This toothed disc drives the track of a small indoor robot. It works with a second toothed disc on the same axis. We need 1,000 a year.

- Track: links of 8.8 mm pitch, hinge knuckles 3.5 mm in diameter, tooth windows 3.4 mm wide. The tread stands 2.75 mm above the pin centres, and teeth may stick out of it by 0.5 mm at most.
- One turn moves the track about 150 mm.
- Drive: a spigot 8 mm in diameter and 1.8 mm long, with two flats 6.5 mm apart, on a 13.9 mm shoulder. An M4 screw with a 9 mm washer sits on the far side.
- The second disc hangs on three M3 pillars on a 26 mm circle about the axis, 120° apart, one of them in line with the flats' length. Its teeth must line up with this disc's; it has a tooth gap straight across the axis from that pillar, to within 1°.
- The motor stalls at 1.4 N m, and all of it passes through this disc.

Seventeen teeth give 17 x 8.8 = 150 mm a turn and put the pins on a radius of 23.95 mm. The disc is laser-cut from 2 mm aluminium 5052-H32, which runs in the 3.4 mm windows with 0.7 mm to spare on each side.

The tooth gaps have a radius of 1.87 mm, 0.12 mm more than the knuckles. The tips end at a radius of 26.5 mm. Halfway between two pins that is 3.0 mm above the pins' line, so they stand about 0.2 mm proud of the tread. At stall the track pulls 1.4 / 0.02395 = 58 N. One tooth, about 5 mm wide at the pins, sees 6 MPa in shear.

The centre hole follows the flats with 0.1 mm of play a side. Because the sheet is 0.2 mm thicker than the spigot is long, the screw clamps the disc itself, and friction on the shoulder takes up that play. Three windows between the pillar holes save nearly 3 g. They leave a rim 3 mm wide under the tooth gaps.

One tooth gap lies 0.7° from straight across the axis from the pillar in line with the flats, so the second disc's gap may be up to 1.7° away from it. The M3 screws have 0.2 mm of play all round in the 3.4 mm pillar holes of each disc. That lets the discs turn 0.4 / 13 = 1.8° against each other, which is enough to bring the teeth in line, but also lets discs cut alike sit 0.7 mm apart at the pins. So lay a straight 3.5 mm rod in a tooth gap of both discs while the pillar screws are tightened.

CAD program (FreeCAD, mm):

```python
"""Outer sprocket disc."""

import FreeCAD as App
import Part
from FreeCAD import Vector
from math import acos, asin, atan2, cos, degrees, dist, hypot, pi, radians, sin, sqrt

T = 2
M3 = 3.4
WHEEL_D = 37
WHEEL_PITCH = 88
LINK_PITCH = 8.8
LINKS = 76
KNUCKLE_R = 1.75
GROUSER = 2.75
AXLE_Z = WHEEL_D / 2 + KNUCKLE_R + GROUSER
FRONT_IDLER, REAR_IDLER, SPROCKET = (-115.5, 58), (134, 55.5), (48, 92.5)
WHEELS = [FRONT_IDLER, (-WHEEL_PITCH, AXLE_Z), (0, AXLE_Z), (WHEEL_PITCH, AXLE_Z), REAR_IDLER]
SPROCKET_TEETH = 17
SPROCKET_TIP = 26.5
SPROCKET_PCD = 26
SPROCKET_R = LINK_PITCH / 2 / sin(pi / SPROCKET_TEETH)
COUPLING_D = 14
SPIGOT = (8, 6.5, 1.8)


def polar(r, angle, centre=(0, 0)):
    return centre[0] + r * cos(radians(angle)), centre[1] + r * sin(radians(angle))


def ring(d, count, start=0, centre=(0, 0)):
    return [polar(d / 2, start + k * 360 / count, centre) for k in range(count)]


def holes(d, *points):
    return [Part.makeCylinder(d / 2, T, Vector(x, y, 0)) for x, y in points]


def arc(*points):
    return Part.Arc(*[Vector(x, y, 0) for x, y in points]).toShape()


def pin_run(step):
    """The track pins from the front road wheel, over idlers and sprocket, to the rear road wheel, and the length of that run."""
    r = hypot(WHEEL_D / 2 + KNUCKLE_R, LINK_PITCH / 2)
    wheels = [(WHEELS[1], r), (FRONT_IDLER, r), (SPROCKET, SPROCKET_R), (REAR_IDLER, r), (WHEELS[3], r)]
    lean = degrees(asin(LINK_PITCH / 2 / r))
    normals = [degrees(atan2(b[1] - a[1], b[0] - a[0]) + acos((ra - rb) / dist(a, b))) % 360 for (a, ra), (b, rb) in zip(wheels, wheels[1:])]
    normals = [270 - lean, *normals, 270 + lean]
    path = [polar(radius, a - (a - b) % 360 * k / 60, centre) for (centre, radius), a, b in zip(wheels, normals, normals[1:]) for k in range(61)]
    pins = [path[0]]
    for a, b in zip(path, path[1:]):
        while dist(pins[-1], b) >= step:
            way, off = (Vector(*b, 0) - Vector(*a, 0)).normalize(), Vector(*a, 0) - Vector(*pins[-1], 0)
            end = Vector(*a, 0) + way * (sqrt(step**2 - off.dot(off) + off.dot(way) ** 2) - off.dot(way))
            a = (end.x, end.y)
            pins.append(a)
    return pins, (len(pins) - 1) * step + dist(pins[-1], path[-1])


def track_pins():
    """All pins of one track, clockwise. The play of the knuckles takes up what the pitch leaves."""
    flat = round(2 * WHEEL_PITCH / LINK_PITCH) + 1
    step = pin_run(LINK_PITCH)[1] / (LINKS - flat)
    return pin_run(step)[0][:LINKS - flat] + [(WHEEL_PITCH + LINK_PITCH * (0.5 - k), GROUSER) for k in range(flat)]


TRACK_PINS = track_pins()
SEATED = max(TRACK_PINS, key=lambda pin: pin[1])
SPROCKET_PHASE = degrees(atan2(SEATED[1] - SPROCKET[1], SEATED[0] - SPROCKET[0]))


def window():
    """Circle segment with its two corners rounded."""
    r, x, fillet = 19, 11, 2
    cx = x + fillet
    cy = sqrt((r - fillet) ** 2 - cx**2)
    lean = degrees(atan2(cy, cx))
    middle = (180 + lean) / 2
    edges = [
        arc((x, cy), polar(fillet, middle, (cx, cy)), polar(r, lean)),
        arc(polar(r, lean), (r, 0), polar(r, -lean)),
        arc(polar(r, -lean), polar(fillet, -middle, (cx, -cy)), (x, -cy)),
        Part.LineSegment(Vector(x, -cy, 0), Vector(x, cy, 0)).toShape(),
    ]
    return Part.Face(Part.Wire(edges)).extrude(Vector(0, 0, T))


def sprocket_disc():
    """Teeth, windows and pillar holes."""
    pitch, seat = 360 / SPROCKET_TEETH, KNUCKLE_R + 0.12
    edges = []
    for k in range(SPROCKET_TEETH):
        at = SPROCKET_PHASE + k * pitch
        pin, next_pin = polar(SPROCKET_R, at), polar(SPROCKET_R, at + pitch)
        edges.append(arc(*[polar(seat, at + turn, pin) for turn in (245, 180, 115)]))
        tooth = [polar(seat, at + 115, pin), *[polar(SPROCKET_TIP, at + pitch / 2 + turn) for turn in (-2, 2)], polar(seat, at + pitch + 245, next_pin)]
        edges += Part.makePolygon([Vector(x, y, 0) for x, y in tooth]).Edges
    disc = Part.Face(Part.Wire(edges)).extrude(Vector(0, 0, T))
    segment = window()
    windows = [segment.rotated(Vector(0, 0, 0), Vector(0, 0, 1), angle) for angle in (90, 210, 330)]
    return disc.cut(holes(M3, *ring(SPROCKET_PCD, 3, 30)) + windows)


width = SPIGOT[1] + 0.2
flats = Part.makeBox(width, COUPLING_D, T, Vector(-width / 2, -COUPLING_D / 2, 0))
spigot = Part.makeCylinder(SPIGOT[0] / 2 + 0.1, T).common(flats)

disc = sprocket_disc().cut(spigot)

result = disc.removeSplitter()
Part.show(result)
```
